- The front of an open-topped box that forms a small robot's chest and holds its electrics.
- The box measures 450 wide, 150 deep and 90 high outside. Datum: the middle of its lower front edge.
- Floor: 438 x 138 x 12 mm, its underside level with the datum and its front edge 6 mm behind the box's front.
- End walls: 9 mm thick and 90 high, outer faces flush with the box's ends, front edges also 6 mm behind the front.
- Load: someone lifts the 4.75 kg robot by the front and rear rims, about 23 N on this wall.
- Dry rooms; the front is seen by guests.
- Ten a year.

A flat panel with three straight steps is quick work on a router, so this is 9 mm MDF, 450 x 90 mm.

The floor and end walls stop 6 mm short of the front. I rebate the inner face by 3 mm, which leaves exactly those 6 mm and lets the wall lap over their edges. The step along the bottom is 12 mm high for the floor, and the step at each end is 9 mm wide for an end wall. They set the box square while the glue dries, and no end-wall edge shows from the front.

Lifting shears the glue along the floor: 23 N over 438 x 12 mm is under 0.01 MPa. Glue with twelve brads to hold it while it sets is enough. Apart from their heads, the outer face stays plain.

The part in CadQuery (millimetres):

```python
"""Front wall, lying on its outer face: y is the height and z runs inward from the front. The origin is the middle of its lower front edge."""

import cadquery as cq

BOX_W = 450
BOX_H = 90
WALL_T = 9
FLOOR_T, REBATE = 12, 3

length = BOX_W

# The full outline up to the rebates, then the inner part that stands between them
result = (
    cq.Workplane("XY")
    .box(length, BOX_H, WALL_T - REBATE, centered=(True, False, False))
    .union(
        cq.Workplane("XY", origin=(0, FLOOR_T, 0))
        .box(length - 2 * WALL_T, BOX_H - FLOOR_T, WALL_T, centered=(True, False, False))
    )
)
```
